- Closes the left side of a capacitor cabinet, 1400 mm high, and frames its door opening. Roof and floor lap inside it.
- Datum: outer face x = 0, door's face y = 0, underside z = 0. The wall ends at y = 450.
- Door opening starts at x = 45. Hinges and trays bear on a face at y = 28.
- Two steel uprights inside carry the loads. Rivets of 4.8: x = 32, z = 100, 400, 750, 1050, 1350; and y = 430, z = 120 to 1350 at 205 pitch.
- Screws of 6.3 into the front upright, x = 32: trays at z = 50, 300, 550, 800; hinges at z = 200, 225, 675, 700, 1125, 1150.
- A fan plenum, y = 84 to 394, z = 1215 to 1385, blows about 110 m³/h out through the wall. IP20.
- The opposite wall is a mirror image and shares all openings. Its door nuts need 14 mm at x = 16, z = 15 and 1385.
- Indoors; 600 a year.

The uprights carry trays and door, so this wall is a skin: 1.52 mm DC01, laser cut, with one fold. The fold makes the 45 mm door jamb, whose front face lies at y = 28.

Air leaves by four rows of 35 slots, each 2.5 × 38 mm. The narrow width keeps fingers out. About 120 slots open into the plenum, 0.011 m² in all, so 110 m³/h leaves at about 2.7 m/s.

The wall is powder coated 80 µm thick. Rivet holes are therefore cut at 5.1: coating takes 0.16 and leaves 4.94 for a 4.8 rivet. Tray and hinge holes are 6.6, so that their screws pass freely and bite in the upright behind.

The two 15 mm holes near the jamb's ends do nothing on this side. They clear the door nuts on the opposite wall, and keeping them lets one flat blank serve both, folded either way.

The part in build123d (millimetres):

```python
"""Left wall."""

import math
from functools import cache
from build123d import *

SKIN = 1.52
CLEAR = {3: 3.4, 4: 4.5, 5: 5.5, 6: 6.6, 8: 9, 10: 11, 12: 13.5}  # clearance holes
COATED_RIVET_HOLE = 5.1
WIDTH, DEPTH, HEIGHT = 800, 450, 1400
BODY_Y = 28  # front of the shell
RACK_X = 355  # half the clear opening
SLOT_W, SLOT_L, SLOT_PITCH, SLOT_ROW = 2.5, 38, 10, 43
SLOTS, SLOT_ROWS = 35, 4
VENT_Y, VENT_Z = 232, 1300
RIVET_Y, RIVET_Z = 430, [120 + 205 * k for k in range(7)]
CAGE_CLEAR = 15
DOOR_SCREW_X, DOOR_SCREW_IN = 384, 15
DOOR_SCREWS = [(DOOR_SCREW_X, HEIGHT - DOOR_SCREW_IN), (DOOR_SCREW_X, DOOR_SCREW_IN)]
HINGE_Z = (250, 725, 1175)
HINGE_SCREWS = (-25, -50)
WEB_ROW_X = 368
FRONT_Y = BODY_Y + SKIN
UPRIGHT_FIXINGS = (100, 400, 750, 1050, 1350)
RUNNER_Z = [50 + 250 * k for k in range(4)]
ADD, CUT = Mode.ADD, Mode.SUBTRACT
X, Y, Z = Vector(1, 0, 0), Vector(0, 1, 0), Vector(0, 0, 1)


def across(axis, at):
    """The sketch plane square to an axis; its coordinates are (y, z), (x, z) or (x, y)."""
    return {"X": Plane.YZ.offset(at), "Y": Plane.XZ.offset(-at), "Z": Plane.XY.offset(at)}[axis]


def push(sketch, axis, start, end, mode=ADD, taper=0):
    """Extrudes a sketch from start to end; a positive taper narrows it on the way."""
    way = {"X": X, "Y": Y, "Z": Z}[axis] * math.copysign(1, end - start)
    extrude([f if f.normal_at().dot(way) > 0 else -f for f in sketch.faces()], abs(end - start), dir=way, taper=taper, mode=mode)


def rounds(points, d, start, end, axis="Z", mode=ADD, taper=0):
    with BuildSketch(across(axis, start)) as circles:
        with Locations(*points):
            Circle(d / 2)
    push(circles.sketch, axis, start, end, mode, taper)


def holes(points, d, start, end, axis="Z", taper=0):
    rounds(points, d, start, end, axis, CUT, taper)


def pads(points, w, h, start, end, axis="Z", mode=ADD, r=0, taper=0):
    with BuildSketch(across(axis, start)) as shapes:
        with Locations(*points):
            RectangleRounded(w, h, r) if r else Rectangle(w, h)
    push(shapes.sketch, axis, start, end, mode, taper)


def block(x0, x1, y0, y1, z0, z1, mode=ADD):
    pads([((x0 + x1) / 2, (y0 + y1) / 2)], abs(x1 - x0), abs(y1 - y0), z0, z1, mode=mode)


def outline(plane, corners):
    """A closed sketch through corners (u, v) or (u, v, radius)."""
    with BuildSketch(plane) as shape:
        Polygon(*[c[:2] for c in corners], align=None)
        for u, v, r in (c for c in corners if len(c) > 2):
            fillet(shape.vertices().sort_by_distance((u, v, 0))[0], r)
    return shape.sketch


def flange(a, b, out, up, height, t, ears=0):
    """A square bend and its leg on the outer corner line a to b. The web ends 2 t short of that line; ears widen the leg at both ends."""
    a, b = Vector(a), Vector(b)
    along = (b - a).normalized()
    with BuildSketch(Plane(a, out, out.cross(up))) as bend:
        with Locations((-2 * t, 2 * t)):
            Circle(2 * t)
            Circle(t, mode=CUT)
        Rectangle(2 * t, 2 * t, align=(Align.MAX, Align.MIN), mode=Mode.INTERSECT)
    extrude(bend.sketch, (b - a).length, dir=along)
    leg = outline(Plane(a - along * ears, out, out.cross(up)), [(-t, 2 * t), (0, 2 * t), (0, height), (-t, height)])
    extrude(leg, (b - a).length + 2 * ears, dir=along)


@cache
def make_left_wall():
    """The outer face is x = 0."""
    row = WIDTH / 2 - WEB_ROW_X
    with BuildPart() as wall:
        block(0, SKIN, BODY_Y + 2 * SKIN, DEPTH, 0, HEIGHT)
        flange((0, BODY_Y, 0), (0, BODY_Y, HEIGHT), -Y, X, WIDTH / 2 - RACK_X, SKIN)  # door jamb
        holes([(row, z) for z in UPRIGHT_FIXINGS], COATED_RIVET_HOLE, BODY_Y, FRONT_Y, "Y")
        holes([(row, z) for z in RUNNER_Z + [z + dz for z in HINGE_Z for dz in HINGE_SCREWS]], CLEAR[6], BODY_Y, FRONT_Y, "Y")
        holes([(WIDTH / 2 - x, z) for x, z in DOOR_SCREWS], CAGE_CLEAR, BODY_Y, FRONT_Y, "Y")
        holes([(RIVET_Y, z) for z in RIVET_Z], COATED_RIVET_HOLE, 0, SKIN, "X")
        with BuildSketch(Plane.YZ):
            with Locations((VENT_Y, VENT_Z)):
                with GridLocations(SLOT_PITCH, SLOT_ROW, SLOTS, SLOT_ROWS):
                    SlotOverall(SLOT_L, SLOT_W, rotation=90)
        extrude(amount=SKIN, mode=CUT)
    return wall.part


result = make_left_wall()
```
